Twenty-eight finger cutters with plain 50 mm bores sit on a vertical spindle, and only friction drives them. The nut on top has to clamp them. A stalled motor gives 27 N m; with friction of 0.15 at a mean radius of 33 mm that takes 27 / (0.15 x 0.033) = 5.5 kN.

The spindle turns clockwise seen from above, at 5,800 r/min, and an electric brake stops it. Its thread is M30x1.5, left-hand. The nut bears on a tanged lock washer, 50 mm across and 1.2 mm thick, whose rim can be bent up. From the washer's top the thread runs 30.8 mm. Above it, a 12 mm long nose with flats must stay free for a second spanner.

Customers undo the nut whenever they change cutters, in a dusty shop. Make 150 a year.

Cutting drag tries to turn the nut anticlockwise seen from above, and on a left-hand thread that tightens it. Braking does the opposite, so the washer has to lock it. With the 46 mm across flats that is usual for M30, only 2 mm of the 50 mm washer would show beside each flat. The bend uses up about 0.7 mm of that, so some 1.3 mm would stand up, and the nut's chamfer takes away the lowest 0.4 mm at the middle of a flat and 3.4 mm at its corners. That is too little to lock the nut. So it has 41 mm across flats: 4.5 mm of washer shows beside each, and some 3.8 mm stands up once it is bent, 3.4 mm of it against the middle of the flat. The nut's wall is still 5.5 mm thick there.

The nut is 26 mm high. That leaves 4.8 mm of thread above it, so its spanner and the one on the nose don't meet.

A clamping force of 5.5 kN needs about 0.2 x 5,500 x 0.03 = 33 N m, an easy pull on a spanner. The face presses on the washer with 5,500 / 560 mm² = 10 MPa, which is low.

It is turned from C45 hexagon bar, so the flats need no milling. Both ends are chamfered, which lets it sit either way up, and it is blackened.

Nothing on a plain nut shows that its thread is left-hand, so a customer might pull the wrong way and tighten it. This one has the usual mark: a groove turned round its corners at half height, 2 mm wide and 1 mm deep.

The model, in CadQuery:

```python
"""Cutter nut."""

import math
import cadquery as cq

CUTTER_NUT_H = 26
CUTTER_NUT_FLATS = 41  # leaves 4.5 of the lock washer to bend up
LEFT_HAND_GROOVE = (2, 1)  # width, and depth at the corners
SPINDLE_THREAD = 30


def turned(profile):
    """A profile of (diameter, z), revolved about z."""
    return (
        cq.Workplane("XZ")
        .polyline([(d / 2, z) for d, z in profile])
        .close()
        .revolve(360, (0, 0), (0, 1))
    )


def hexagon(flats, height):
    return cq.Workplane("XY").polygon(6, flats / math.cos(math.radians(30))).extrude(height)


def make_nut(d, height, flats):
    return hexagon(flats, height).intersect(
        turned([
            (d, 0),
            (0.98 * flats, 0),
            (1.2 * flats, height / 6),
            (1.2 * flats, height * 5 / 6),
            (0.98 * flats, height),
            (d, height),
        ])
    )


def left_hand_groove(height, flats):
    """What is turned away round the corners to mark a left-hand thread."""
    width, depth = LEFT_HAND_GROOVE
    corners = flats / math.cos(math.radians(30))
    low, high = (height - width) / 2, (height + width) / 2
    return turned([
        (corners - 2 * depth, low),
        (corners + 2, low),
        (corners + 2, high),
        (corners - 2 * depth, high),
    ])


result = make_nut(SPINDLE_THREAD, CUTTER_NUT_H, CUTTER_NUT_FLATS).cut(left_hand_groove(CUTTER_NUT_H, CUTTER_NUT_FLATS))
```
